The face half of a toy robot's hollow head. Positions are from the head's centre on the seam: across, up, forward.

- The rear half meets it at the seam in an 88 × 60 mm oval. Screws of 2.3 mm come from behind at (±19, −18), their seats ending 8 mm forward, and at (0, 19).
- A goggle-shaped visor unit, 64.8 × 31 mm and centred 3 mm up, shows through the face with 0.1 mm of room all round. Its carrier has 4.9 mm sleeves at (0, 19) and (0, −13). A lamp board is fixed on the same two axes, its front face 10 mm forward.
- The head sits in the body's top plate: 1.1 mm thick, upper face 33 mm below centre, hole 21.3 mm, with a 3.2 mm notch in front. It must not turn. Four wires pass through.
- Loads: 50 N down on the crown, 20 N sideways at mid-height.
- 100,000 a year, white, handled by children.

Everything fastens from behind, so the face stays clean. ABS takes knocks and moulds with a good surface. The 1.1 mm shell leans 1.5 degrees from the seam, so that it draws off its core.

Half the neck is moulded on. A groove 1.35 mm high, with a 21 mm waist, takes the body's plate, and a 3 mm key enters the notch. The neck's wall is 1.5 mm. With the rear half joined, the side push gives 20 N × 34 mm / 418 mm³ = 1.6 MPa at the waist, which leaves an 18 mm bore for the wires.

Four bosses, 4.6 mm across with 1.8 mm pilots, stand on the inside. Two end 10 mm forward and carry lamp board and sleeves; the other two end at 8 mm for the rear half's lower screws. A lip 1 mm high runs round the crown and along the cheeks to line up the seam. It stops short of the shallow bands at the temples.

CAD program (CadQuery, mm):

```python
"""Head front."""

import math
import cadquery as cq

WALL = 1.1  # head and body shells
DRAFT, PIN_DRAFT, SEAM_DRAFT = 1, 0.5, 1.5
LEAD = 0.4
LIP_H, LIP_OUT, LIP_IN = 1, 0.6, 1.02  # locating lip: height, and its faces from the outside
SMALL = dict(pilot=1.8, boss=4.6)  # tapping screw 2.3
TOP = 127
HEAD_Z, HEAD = 160, (44, 30, 27)  # half width, half height, half depth
HEAD_FULL = 2.5
NAPE_Y = -20
NECK_R, NECK_WAIST, NECK_KEY, NECK_WALL = 12.5, 10.5, 3, 1.5
TEMPLE_X, TEMPLE_H, TEMPLE_Y, TEMPLE_DEPTH = 35.5, 7, 1.5, 0.4
EYE_Y = 3
GOGGLES = [(4.7, 10.7), (7.6, 15.6), (22.5, 14.4), (29.3, 9), (32.5, 1.2), (32.5, -2.8), (29, -10.2), (22, -15.4), (7.6, -15.6), (4.5, -9.8)]
EYE_BOSSES, EYE_BOARD_Z = [(0, 19), (0, -13)], 10
HEAD_SCREWS = [(19, -18, 8), (-19, -18, 8)]


def slope(angle):
    return math.tan(math.radians(angle))


def polar(r, angle):
    return r * math.cos(math.radians(angle)), r * math.sin(math.radians(angle))


def post(at, z0, z1, d, draft=PIN_DRAFT):
    """A boss or core pin along Z: d across at z0, narrowing toward z1 by the draft."""
    length = z1 - z0
    cone = cq.Solid.makeCone(d / 2, d / 2 - length * slope(draft), length, cq.Vector(at[0], at[1], z0), cq.Vector(0, 0, 1))
    return cq.Workplane(obj=cone)


def block(x0, x1, y0, y1, z0, z1, draft=0):
    """A rib, pad or pocket: its sizes hold at z0."""
    width, height = abs(x1 - x0), abs(y1 - y0)
    outline = cq.Workplane("XY", origin=((x0 + x1) / 2, (y0 + y1) / 2, z0)).rect(width, height)
    if not draft:
        return outline.extrude(z1 - z0)
    narrowing = 2 * abs(z1 - z0) * slope(draft)
    return outline.workplane(offset=z1 - z0).rect(width - narrowing, height - narrowing).loft(ruled=True)


def turned(points, plane):
    """A solid of revolution through (radius, distance along the axis)."""
    return cq.Workplane(plane).polyline(points).close().revolve(360, (0, 0, 0), (0, 1, 0))


def pilot(screw, at, mouth, floor):
    """A cored pilot hole with its lead-in."""
    r = screw["pilot"] / 2
    points = [(0, mouth - 0.05), (r + 0.35, mouth - 0.05), (r + 0.03, mouth + 0.4), (r + 0.03 - (floor - mouth) * slope(PIN_DRAFT), floor), (0, floor)]
    return turned(points, "XZ").translate((at[0], at[1], 0))


def surface(solid, x, y):
    """Z of a front half's skin."""
    line = cq.Edge.makeLine(cq.Vector(x, y, 1), cq.Vector(x, y, 50))
    return max(vertex.Z for vertex in line.intersect(solid.val()).Vertices())


def skull(inset=0):
    """Half of a full ellipsoid that leans in from the seam, set in from its skin."""
    a, b, depth = (size - inset for size in HEAD)
    sections = []
    for angle in (0, 9, 18, 27, 36, 45, 54, 62, 70, 78, 86):
        c, s = polar(1, angle)
        r = (c**HEAD_FULL + s**HEAD_FULL) ** (-1 / HEAD_FULL)
        size = r * c * (1 - r * s * depth * slope(SEAM_DRAFT) / b)
        sections.append(cq.Wire.makeEllipse(a * size, b * size, cq.Vector(0, 0, r * s * depth), cq.Vector(0, 0, 1), cq.Vector(1, 0, 0)))
    return cq.Workplane(obj=cq.Solid.makeLoft(sections))


def neck(inset=0):
    """The neck, with the flared groove that takes the body's top."""
    top, under = TOP - HEAD_Z + 0.05, TOP - HEAD_Z - WALL - 0.2
    if inset:
        return turned([(0, under - 3), (NECK_WAIST - inset, under - 3), (NECK_WAIST - inset, top + inset), (NECK_R - inset, top + inset + 0.1), (NECK_R - inset, -20), (0, -20)], "ZY")
    return turned([(0, under - 1.6), (NECK_R, under - 1.3), (NECK_R, under - LEAD), (NECK_R - 0.8, under - 0.03), (NECK_WAIST, under), (NECK_WAIST, top), (NECK_R - 0.8, top + 0.03), (NECK_R, top + LEAD), (NECK_R, -21), (0, -21)], "ZY")


def goggles(z0, z1):
    right, left = ([(s * x, y + EYE_Y) for x, y in GOGGLES] for s in (1, -1))
    return (
        cq.Workplane("XY", origin=(0, 0, z0))
        .moveTo(*left[2])
        .lineTo(*left[1])
        .lineTo(*left[0])
        .lineTo(*right[0])
        .lineTo(*right[1])
        .lineTo(*right[2])
        .threePointArc(right[3], right[4])
        .lineTo(*right[5])
        .threePointArc(right[6], right[7])
        .lineTo(*right[8])
        .lineTo(*right[9])
        .lineTo(*left[9])
        .lineTo(*left[8])
        .lineTo(*left[7])
        .threePointArc(left[6], left[5])
        .lineTo(*left[4])
        .threePointArc(left[3], left[2])
        .close()
        .extrude(z1 - z0)
    )


def lip_zone(margin):
    """The head's lip runs round the crown and along the cheeks, and keeps a margin from temples and nape."""
    temples = block(-50, 50, TEMPLE_Y - TEMPLE_H / 2 - margin, TEMPLE_Y + TEMPLE_H / 2 + margin, 1, -2)
    return block(-50, 50, NAPE_Y + 2 + margin, 50, 1, -2).cut(temples)


def head_half():
    shell = skull().union(neck().intersect(block(-100, 100, -100, 200, 0, 100)))
    for s in (1, -1):
        band = block(s * TEMPLE_X, s * 50, TEMPLE_Y - TEMPLE_H / 2, TEMPLE_Y + TEMPLE_H / 2, 0, 30, -DRAFT)
        shell = shell.cut(band.cut(skull(TEMPLE_DEPTH)))
    shell = shell.cut(skull(WALL))
    for s in (1, -1):  # the wall is made up behind each band
        backing = block(s * (TEMPLE_X - 1), s * 50, TEMPLE_Y - TEMPLE_H / 2 - 1, TEMPLE_Y + TEMPLE_H / 2 + 1, 0, 30)
        shell = shell.union(backing.intersect(skull(WALL - 0.3)).cut(skull(WALL + TEMPLE_DEPTH)))
    lip = (
        cq.Workplane("XY", origin=(0, 0, 0.5))
        .ellipse(HEAD[0] - LIP_OUT, HEAD[1] - LIP_OUT)
        .ellipse(HEAD[0] - LIP_IN, HEAD[1] - LIP_IN)
        .extrude(-LIP_H - 0.5)
    )
    return shell.union(lip.intersect(lip_zone(2))).cut(neck(NECK_WALL))


HEAD_BOSSES = [(at, EYE_BOARD_Z) for at in EYE_BOSSES] + [(at, at[2]) for at in HEAD_SCREWS]

front = head_half()
front = front.union(block(-NECK_KEY / 2, NECK_KEY / 2, TOP - HEAD_Z - WALL - 0.8, TOP - HEAD_Z + 0.3, NECK_WAIST - 0.6, NECK_R - 0.3))  # key
front = front.cut(goggles(10, 30))
for at, end in HEAD_BOSSES:
    front = front.union(post(at, end, 30, SMALL["boss"], -PIN_DRAFT).intersect(skull(WALL / 2)))
for at, end in HEAD_BOSSES:
    front = front.cut(pilot(SMALL, at, end, surface(skull(WALL), *at[:2]) - 0.8))

result = front
```
